Twenty magnets of a direct-drive motor, 22 long, each spanning 15.6 at a 0.9 T gap, sit on a 109 diameter and need a magnetic return path and a stiff link to the shaft for 15 N m. With the magnets' lower end as zero, a cage ends at 23.2 and wants a stop and a keyway for its 1.7 peg, 55.55 from the axis at 16.75 degrees; the shaft has a 68 pilot and twelve M4 threads on a 79 circle, with a 3 mm dowel at 15 degrees. A bearing's inner ring, 90 to 96 across at 31.16, must be clamped by the same screws on its land up to 94, a fixed ring of 101 bore hangs down to 27.16, and an encoder of 89 diameter turns inside up to 7.5. The order is 400 yearly.

The flux needs plain low-carbon steel, so I turn a cup from S235. Its wall is 4.5 thick. Half a magnet's flux passes through it: 0.9 × 15.6 / 2 / 4.5 = 1.6 T, below saturation. That leaves a 100 bore, 5.5 clear of the encoder all round.

The middle is a web 9.5 thick and 94 across, which rises to the bearing and presses on its inner ring when the twelve screws are tightened. Farther out the roof drops to 4.5 thick and stays 1 below the fixed ring.

A rim of 112 above the magnets gives the cage its stop, and a 2 wide slot milled into it takes the peg. At peak torque the screws share 15 / 0.0395 = 380 N, which friction carries; the dowel fixes the angle.

The model, in FreeCAD:

```python
"""Large rotor yoke. The steel cup that carries the magnets and roofs the encoder; its web clamps the bearing's inner ring"""

import FreeCAD as App
import Part
from FreeCAD import Vector
from math import cos, radians, sin, sqrt

CLEARANCE = 4.5  # M4
hub_h = 29
band_h = 18.5
# wall and flange
wall_h = 25.5
flange_h = 9
# crossed roller bearing RA9008
bearing_id = 90
# shaft and rotor
tail_d = 68
rotor_bolts = (79, 12, 0)  # a bolt circle: diameter, screws, first angle
rotor_d = 115
magnet_t = 3
yoke_t = 4.5
web_t = 9.5
# stator
sheets = 44  # the stack is gauged under the press, to a sheet
wire_od = 0.79  # over the enamel
layers = (10, 10, 10, 6)  # turns; the last lies at the slot's back, which leaves the needle a lane of 2.4

EDGE, LEAD, ROOT = 0.3, 0.5, 0.4  # broken edge, lead-in, radius in a turned corner
PILOT = 0.1
SHOULDER = 1.5
LABYRINTH_H = 1
BEARING_W = 8
BEARING_LAND = 2
CLAMP_T = BEARING_W / 2
YOKE_GAP = 1  # under the outer clamp ring
DOWEL_IN = 5
DOWEL_HOLE = 3.1
LONG_DOWEL = 10
ROTOR_DOWEL_ANGLE = 15
POLES, MAGNET_ARC, SHEET_T = 20, 15.5, 0.5
CAGE_T = 1.2
CAGE_KEY_W = 2
FINGER_ANGLE = (MAGNET_ARC + 360 / POLES) / 2  # between the first two magnets
CHEEK_T = 1
FENCE_PROUD = 0.2
WINDING_GAP = 0.8  # over the upper insulator

# Levels (z_...) count from the hub's end.
z_flange = hub_h + band_h + wall_h
z_deck = z_flange + flange_h
z_bearing = z_deck - LABYRINTH_H - SHOULDER - BEARING_W
z_clamp = z_bearing - CLAMP_T
stack_h = sheets * SHEET_T
coil_build = len(layers) * wire_od
end_turn_h = CHEEK_T + coil_build + FENCE_PROUD
z_stack_top = z_clamp - WINDING_GAP - end_turn_h
z_stack = z_stack_top - stack_h
inner_land_d = bearing_id + 2 * BEARING_LAND
yoke_d = rotor_d - 2 * magnet_t
cage_key_r = (yoke_d + CAGE_KEY_W + PILOT) / 2


def polar(diameter, angle, z=0):
    return Vector(diameter / 2 * cos(radians(angle)), diameter / 2 * sin(radians(angle)), z)


def spots(bolts):
    circle, count, start = bolts
    return [polar(circle, start + k * 360 / count) for k in range(count)]


def half_section(profile):
    """The half section of a turned piece from (diameter, z, chamfer) corners: edges broken, inside corners rounded."""
    corners, ends = [], []
    for before, (d, z, *size), after in zip(profile[-1:] + profile, profile, profile[1:] + profile[:1]):
        outside = (d - before[0]) * (after[1] - z) > (z - before[1]) * (after[0] - d)
        reach = (size[0] if size else EDGE) if outside else ROOT
        corner = Vector(d / 2, 0, z)
        back = (Vector(before[0] / 2, 0, before[1]) - corner).normalize() * reach
        ahead = (Vector(after[0] / 2, 0, after[1]) - corner).normalize() * reach
        first, last = corner + back, corner + ahead
        if outside:
            corners.append(Part.makeLine(first, last))
        else:  # the corners are square
            middle = corner + (back + ahead) * (1 - sqrt(0.5))
            corners.append(Part.Arc(first, middle, last).toShape())
        ends += [first, last]
    lines = [Part.makeLine(a, b) for a, b in zip(ends[1::2], ends[2::2] + ends[:1])]
    return Part.Face(Part.Wire([edge for pair in zip(corners, lines) for edge in pair]))


YOKE_DOWEL_ROOM = LONG_DOWEL - DOWEL_IN + 0.5

top, roof, shoulder = z_bearing - z_stack, z_clamp - YOKE_GAP - z_stack, stack_h + CAGE_T
inside, rim_d = yoke_d - 2 * yoke_t, yoke_d + 2 * SHOULDER
yoke_profile = [
    (inside, 0), (yoke_d, 0), (yoke_d, shoulder), (rim_d, shoulder), (rim_d, roof), (inner_land_d, roof),
    (inner_land_d, top), (tail_d, top, LEAD), (tail_d, top - web_t), (inside, top - web_t),
]

yoke = half_section(yoke_profile).revolve(Vector(0, 0, 0), Vector(0, 0, 1), 360)

for spot in spots(rotor_bolts):
    yoke = yoke.cut(Part.makeCylinder(CLEARANCE / 2, top + 1, spot))

rotor_dowel = polar(rotor_bolts[0], ROTOR_DOWEL_ANGLE, top - YOKE_DOWEL_ROOM)
yoke = yoke.cut(Part.makeCylinder(DOWEL_HOLE / 2, YOKE_DOWEL_ROOM, rotor_dowel))

# the cage's keyway
half_w = CAGE_KEY_W / 2
key_end = cage_key_r + 2 * CAGE_KEY_W
round_end = Part.Arc(
    Vector(cage_key_r, -half_w, stack_h),
    Vector(cage_key_r - half_w, 0, stack_h),
    Vector(cage_key_r, half_w, stack_h),
).toShape()
sides = Part.makePolygon([
    Vector(cage_key_r, half_w, stack_h),
    Vector(key_end, half_w, stack_h),
    Vector(key_end, -half_w, stack_h),
    Vector(cage_key_r, -half_w, stack_h),
])
keyway = Part.Face(Part.Wire([round_end] + sides.Edges)).extrude(Vector(0, 0, web_t))
keyway.rotate(Vector(0, 0, 0), Vector(0, 0, 1), FINGER_ANGLE)
yoke = yoke.cut(keyway)

result = yoke
Part.show(result)
```
